- At the end of each indexing stroke it keeps a drive pawl from rising out of its notch, so the turning dial cannot run on.
- Datum: the ratchet wheel's centre, x right, y up. The rim radius is 28 mm, in the same plane as this part.
- The hardened pawl arrives from the right. In its end position its straight back rises at 50° from (0.6, 26.1) to about (6.2, 32.7).
- Gap to the pawl there: 0.05 mm, adjustable at assembly.
- Mounting: a flat face with two M5 threads at (−13, 43) and (−2, 43). The pawl fills the first 7 mm under that face.
- The turning parts bring up to 0.05 J, up to 55 times a minute.
- One per machine, 30 machines a year.

Only one face works: 5 mm long, sloping 50° like the pawl's back and lying against its straight part. It stands 0.05 mm off, so the pawl drops in freely but cannot climb the notch's flank.

No drilled pattern holds 0.05 mm by itself. The two holes are 5.5 mm for M5 screws, which lets the piece shift by 0.25 mm each way, and it is set with a feeler gauge.

The lower edge lies at y = 28.8, 0.8 mm clear of the wheel's rim. At 8 mm thick it covers the full 7 mm of pawl under the mounting face. Behind the working face the plate widens to 25 mm to take both screws.

A hardened pawl taps the same spot at every step, so the stop is milled from 42CrMo4 and hardened too.

The part in OpenSCAD (millimetres):

```openscad
// Pawl stop. At the end of the stroke the drive pawl's brow comes against it and cannot rise, so the dial cannot run on. It is set with a feeler gauge.

$fn = 96;
eps = 0.01;

CLEARANCE = 5.5;  // M5

PAWL_TIP = [2.5, 24.5];
PAWL_TIP_R = 2.5;
PIVOT_L = 8;
PAWL_NOSE = 50;
STOP_GAP = 0.05;
STOP_SCREWS = [[-13, 43], [-2, 43]];
BLOCK_X = [-27, 50];
CHAMFER = 2;

// A point from the centre of the pawl's tip: `ahead` up its nose, and `aside` toward its brow.
function along_nose(ahead, aside) = PAWL_TIP + [
    ahead * cos(PAWL_NOSE) - aside * sin(PAWL_NOSE),
    ahead * sin(PAWL_NOSE) + aside * cos(PAWL_NOSE)
];

module pawl_stop_outline() {
    low = along_nose(3.5, PAWL_TIP_R + STOP_GAP);
    high = along_nose(8.5, PAWL_TIP_R + STOP_GAP);
    left = STOP_SCREWS[0][0] - 6;
    far = BLOCK_X[1];
    polygon([
        low,
        high,
        [high[0], far - CHAMFER],
        [high[0] - CHAMFER, far],
        [left + CHAMFER, far],
        [left, far - CHAMFER],
        [left, far - 14],
        [low[0] - 8, low[1]]
    ]);
}

module stop_holes() {
    for (p = STOP_SCREWS)
        translate([p[0], p[1], -eps])
            cylinder(d = CLEARANCE, h = PIVOT_L + 2 * eps);
}

module pawl_stop() {
    difference() {
        linear_extrude(PIVOT_L) pawl_stop_outline();
        stop_holes();
    }
}

pawl_stop();
```
